A router's vertical ram is a thin-walled tube, 220 mm wide with 15 mm corner radii, and it needs a rigid back that carries its guides and screw. From the middle of the rail seat, two 23 mm wide rails, 1,180 mm long with M6 holes every 60 mm, lie at ±75 mm. A 35 mm high bearing bracket starts 590 mm above the middle and a 20 mm high one ends 590 mm below it; both need a seat 200 mm wide. The motor's carrier sits 735 mm above the middle. Four M8 screws hold each bracket, at ±60 and ±85 mm and half its height; four more hold the carrier, at ±65 and ±88 mm, 10 mm from the rail seat toward the tube. Carriages leave 5.5 mm between the rail seat and their underside, and the screw's nut passes 3 mm from that seat's plane. The upper bracket passes 8.3 kN of peak thrust either way; the lower one takes 1.7 kN upward, 164 mm to one side of the middle, and 8 kN downward at its end stop. Twelve are needed a year; the machine works in dust.

The tube's wall is too thin for the rail threads and too uneven for the seats, so a 25 mm thick S235 bar is welded to it, and later milled to 20 mm over its whole face, but for a band of 22 mm. It is 200 mm wide and 1,345 mm long, reaching from the lower bracket's underside to the motor carrier.

Welding will bend it. The seats of rails and brackets are therefore milled afterwards, in one set-up. A band 127 mm wide is left 2 mm proud between them: its long edges are the rails' shoulders, and it stays below the carriages' 5.5 mm gap and 1 mm clear of the nut. Its ends, 1,180 mm apart, back the brackets: push down on the upper one and pull up on the lower one go into solid steel, and the screws' grip holds the rest. The pull on the lower one acts 100 mm outside the band, so the grip also holds its twist of 170 N m.

Forty M6 holes with 14 mm of thread hold the rails. Four M8 holes serve each bracket, and four in the top edge hold the motor's carrier. The seats are masked when the ram is painted.

CAD program (build123d, mm):

```python
"""Ram plate. The origin is the middle of the rail seat; y points up the ram, and z into the plate, toward the tube."""

from build123d import *

Z_TRAVEL = 800
BEDDING = 3
WALL_TOP = 1150
RAIL_30 = dict(width=28, height=26, waist=20.5, pitch=80, screw=8, sink=12, top=45, gap=6, block=60, long=97.4, steel=70, holes=40, deep=10)
RAIL_25 = dict(width=23, height=22, waist=16.6, pitch=60, screw=6, sink=9, top=40, gap=5.5, block=48, long=84, steel=58, holes=35, deep=8)
BED_SEAT = 12
GUIDE_HEIGHT = BEDDING + BED_SEAT + RAIL_30["top"]
BUFFER_LENGTH = 20
PED_Z = WALL_TOP + GUIDE_HEIGHT
PED_HEIGHT = 375
BEAM_FOOT = 15
BEAM_HEIGHT = 300
BEAM_Z = PED_Z + PED_HEIGHT + BEAM_FOOT + BEAM_HEIGHT / 2
Z_RAIL = 75
Z_BLOCKS = (20, 280)
RISER_LENGTH = 340
RISER_MID = sum(Z_BLOCKS) / 2
RAM_PLATE_WIDTH, RAM_PLATE, RAM_BAND, RAM_PLATE_TOP = 200, 20, 2, 2635
Z_RAIL_LOW = BEAM_Z + RISER_MID - RISER_LENGTH / 2 - BUFFER_LENGTH - Z_TRAVEL / 2
Z_RAIL_LENGTH = RISER_LENGTH + 2 * BUFFER_LENGTH + Z_TRAVEL
LOW_BRACKET = 20
TOP_BRACKET = 35
BRACKET_SCREWS = [-85, -60, 60, 85]
Z_MOTOR_PLATE_SCREWS = [-88, -65, 65, 88]
COARSE = {3: 0.5, 4: 0.7, 5: 0.8, 6: 1, 8: 1.25, 10: 1.5, 16: 2}
TAP_DRILL = {3: 2.5, 4: 3.3, 5: 4.2, 6: 5, 8: 6.8, 10: 8.5, 16: 14}
BELOW = (Align.CENTER, Align.CENTER, Align.MAX)
UP = (0, 0, 1)
DOWN = (0, 0, -1)
REAR = (0, 1, 0)


def facing(point, normal, across=None):
    """A place on a face: its z points out of the material."""
    return Plane(origin=point, z_dir=normal, x_dir=across).location


def spots(points, z, normal=UP):
    return [facing((x, y, z), normal) for x, y in points]


def row(length, pitch):
    """Even places along a length, about its middle."""
    count = round(length / pitch)
    return [(k - (count - 1) / 2) * pitch for k in range(count)]


def drill(places, diameter, depth):
    with Locations(*places):
        Cylinder(diameter / 2, depth, align=BELOW, mode=Mode.SUBTRACT)


def tap_blind(places, size, depth):
    drill(places, size, depth)
    drill(places, TAP_DRILL[size], depth + 3 * COARSE[size])


RAM_PLATE_LOW = Z_RAIL_LOW - LOW_BRACKET

half = Z_RAIL_LENGTH / 2
with BuildPart() as plate:
    with Locations((0, -half - LOW_BRACKET)):
        Box(RAM_PLATE_WIDTH, RAM_PLATE_TOP - RAM_PLATE_LOW, RAM_PLATE, align=(Align.CENTER, Align.MIN, Align.MIN))
    Box(2 * Z_RAIL - RAIL_25["width"], Z_RAIL_LENGTH, RAM_BAND, align=BELOW)  # shoulder for rails and brackets
    tap_blind(spots([(x, y) for x in (-Z_RAIL, Z_RAIL) for y in row(Z_RAIL_LENGTH, RAIL_25["pitch"])], 0, DOWN), 6, 14)
    tap_blind(spots([(x, y) for x in BRACKET_SCREWS for y in (-half - LOW_BRACKET / 2, half + TOP_BRACKET / 2)], 0, DOWN), 8, 12)
    tap_blind([facing((x, RAM_PLATE_TOP - Z_RAIL_LOW - half, RAM_PLATE / 2), REAR) for x in Z_MOTOR_PLATE_SCREWS], 8, 17)

result = plate.part
```
